This fixed ring holds the rollers that two lobed discs push against in a reducer. Heights are from its rear face, in mm.
- Housing: bore 49, which centres the ring. Two 2.5 dowels on a 48.5 circle stand 3.5 up from height 0, at 6.9° and 173.1°.
- Rollers: thirteen needles, 3.5 × 11.8, on a 42.4 circle, the first at 270°. They must turn freely and go in from the front. A separate ring closes them in at height 14.8.
- Discs: between heights 5.2 and 14.3, sweeping out to 21.43 from the axis.
- Behind it: a bearing, 44 outside. The ring may touch only its outer race, from 42 outwards.
- Shaft collar: 37 across, turning, up to height 1.2.
- Torque: 27 N m at peak.
- Greased. 200 a year.

Turned from tempered 42CrMo4 bar, with all thirteen roller grooves milled in one set-up so that their pitch is true. Each groove is 0.01 mm wider than its needle, which then turns in grease. The grooves are open to the front for loading and leave 1.5 mm of wall behind them.

The bore is 43.4 mm, 0.27 mm clear of the sweeping lobes. At the rear a lip 2.8 mm thick carries the needles' ends, so they stop 0.2 mm short of the closing ring. The lip's 38.3 mm bore clears the shaft's collar by 0.65 mm, and its rear is cut back 0.3 mm inside 42 mm, off the bearing's shield.

The outside is 48.96 mm, which leaves room for retaining compound. Two notches, 3.7 mm high and open outwards, fit over the dowels. At 27 N m each dowel carries 27 / (2 × 0.02425) = 560 N.

The part in build123d (millimetres):

```python
"""Pin ring."""

from math import cos, hypot, radians, sin
from build123d import *

SLIP = 0.02  # on the diameter, where a part slides home
BOND = 0.04  # on the diameter, for retaining compound
LEAD_IN = 0.3
RELIEF = 0.3  # a shoulder steps back from the bearing ring that it must not touch
MAIN_SHOULDER = 42  # inner edge of a shoulder under the outer ring
BOSS_BORE = 49
KEY_DOWEL_D = 2.5
KEY_DOWEL_PCD = 48.5
RATIO = 12
ROLLERS = RATIO + 1
ROLLER_PCD = 42.4
ROLLER_D = 3.5
ROLLER_GROOVE = ROLLER_D + 0.01
FIRST_ROLLER = 270
RING_H, RING_BORE, RING_LIP_D = 14.8, 43.4, 38.3
RING_LIP_T = 2.8
RING_NOTCH_H = 3.7
UP = (Align.CENTER, Align.CENTER, Align.MIN)


def polar(r, angle):
    return r * cos(radians(angle)), r * sin(radians(angle))


def circle_of(pcd, count, start=0):
    return [polar(pcd / 2, start + 360 * k / count) for k in range(count)]


ROLLER_PLACES = circle_of(ROLLER_PCD, ROLLERS, FIRST_ROLLER)
KEY_DOWEL_ANGLES = [FIRST_ROLLER + k * 360 / ROLLERS for k in (3.5, 9.5)]


def turned(points, centre=(0, 0)):
    """Revolves (diameter, z) or (diameter, z, chamfer) corners about an upright axis."""
    with BuildSketch(Plane((*centre, 0), (1, 0, 0), (0, -1, 0)), mode=Mode.PRIVATE) as section:
        Polygon(*[(d / 2, z) for d, z in chamfered(points)], align=None)
    return revolve(section.sketch, Axis((*centre, 0), (0, 0, 1)), mode=Mode.PRIVATE)


def chamfered(points):
    """The same corners, each chamfer written out as two."""
    out = []
    for k, (d, z, *size) in enumerate(points):
        if not size:
            out.append((d, z))
            continue
        for other in (points[k - 1], points[(k + 1) % len(points)]):
            step = size[0] / hypot((other[0] - d) / 2, other[1] - z)
            out.append((d + (other[0] - d) * step, z + (other[1] - z) * step))
    return out


def from_front(places, z):
    return [Location((x, y, z)) for x, y in places]


with BuildPart() as ring:
    add(turned([(RING_LIP_D, RELIEF), (MAIN_SHOULDER, RELIEF), (MAIN_SHOULDER, 0), (BOSS_BORE - BOND, 0, LEAD_IN), (BOSS_BORE - BOND, RING_H, LEAD_IN), (RING_BORE, RING_H),
                (RING_BORE, RING_LIP_T), (RING_LIP_D, RING_LIP_T)]))
    with Locations(*from_front(ROLLER_PLACES, RING_LIP_T)):
        Cylinder(ROLLER_GROOVE / 2, RING_H, align=UP, mode=Mode.SUBTRACT)
    with BuildSketch():
        for angle in KEY_DOWEL_ANGLES:
            with Locations(polar((KEY_DOWEL_PCD + KEY_DOWEL_D) / 2, angle)):
                SlotCenterToCenter(KEY_DOWEL_D, KEY_DOWEL_D + SLIP, rotation=angle)
    extrude(amount=RING_NOTCH_H, mode=Mode.SUBTRACT)

result = ring.part
```
